Under a wood stove's baffle, this part blows preheated air forward into the smoke through about 400 mm² of small jets spread over the fire's width. It bridges two side channels whose 3 mm webs face each other 354 mm apart, with 32 mm of free depth behind each. The left web has a 22.4 hole with a key at its front, 3 high, 3 long and as thick as the web; the right one has a plain 23 hole. Up to 11 N of baffle board lies on top. At 700 °C it must be free to grow, its jets must stay aimed, and the owner must be able to change it through the door with pliers. Two go into each stove, so 4,000 a year.

A stock tube serves as duct and beam at once: stainless 304, which withstands 700 °C, 22 × 1.5, sawn, drilled and slotted. The baffle's 11 N stresses it by only about 1 MPa.

It is 376 long, so each end reaches 11 past the web's near face. Pushed fully into the right channel, it leaves 13 free at the left, enough to swing it in. Heat adds 376 × 680 × 18 × 10⁻⁶ = 4.6 mm, which the open right end takes up.

Twenty-one 5 mm holes at 16 pitch give 412 mm² over 320, all facing forward.

At the left end a 5 mm slot lets the key in, then a notch runs round the tube. It narrows from 3.6 to 2.5, so a twist of about 30° jams it on the 3 mm web. That aims the jets and fixes the end without a screw that could seize.

The model, in OpenSCAD:

```openscad
// Centre air tube.

$fn = 96;

PLATE = 5;
DUCT_T = 3;
BODY_W = 434;
INNER_X = BODY_W / 2 - PLATE;
CHANNEL_D = 35;
TUBE_D = 22;
TUBE_WALL = 1.5;
TUBE_L = 376;
JET_D = 5;
JET_SPAN = 320;
JETS = 21;
KEYWAY_W = 5;
KEYWAY_SHIFT = 5.5;
// the keyway narrows, and jams on the key when twisted with pliers
WEDGE_TIP = 2.5;
WEDGE_MOUTH = 3.6;
WEDGE_END = 6;
CHANNEL_X = INNER_X - CHANNEL_D;
KEY_X = -CHANNEL_X - DUCT_T / 2;
eps = 0.01;

module tube() {
    rotate([0, 90, 0])
        difference() {
            cylinder(d = TUBE_D, h = TUBE_L, center = true);
            cylinder(d = TUBE_D - 2 * TUBE_WALL, h = TUBE_L + 2 * eps, center = true);
        }
}

module jet_holes() {
    pitch = JET_SPAN / (JETS - 1);
    for (i = [0 : JETS - 1])
        translate([i * pitch - JET_SPAN / 2, 0, 0])
            rotate([90, 0, 0])
                cylinder(d = JET_D, h = TUBE_D);
}

module keyway() {
    hull()
        for (x = [-TUBE_L / 2 - KEYWAY_W, KEY_X])
            translate([x, KEYWAY_SHIFT])
                circle(d = KEYWAY_W);
}

// The wedge's sides are tangent to its round tip
module wedge() {
    hull() {
        translate([KEY_X, KEYWAY_SHIFT])
            circle(d = WEDGE_MOUTH);
        translate([KEY_X, -WEDGE_END])
            circle(d = WEDGE_TIP);
    }
}

difference() {
    tube();
    jet_holes();
    rotate([90, 0, 0])
        linear_extrude(TUBE_D)
            union() {
                keyway();
                wedge();
            }
}
```
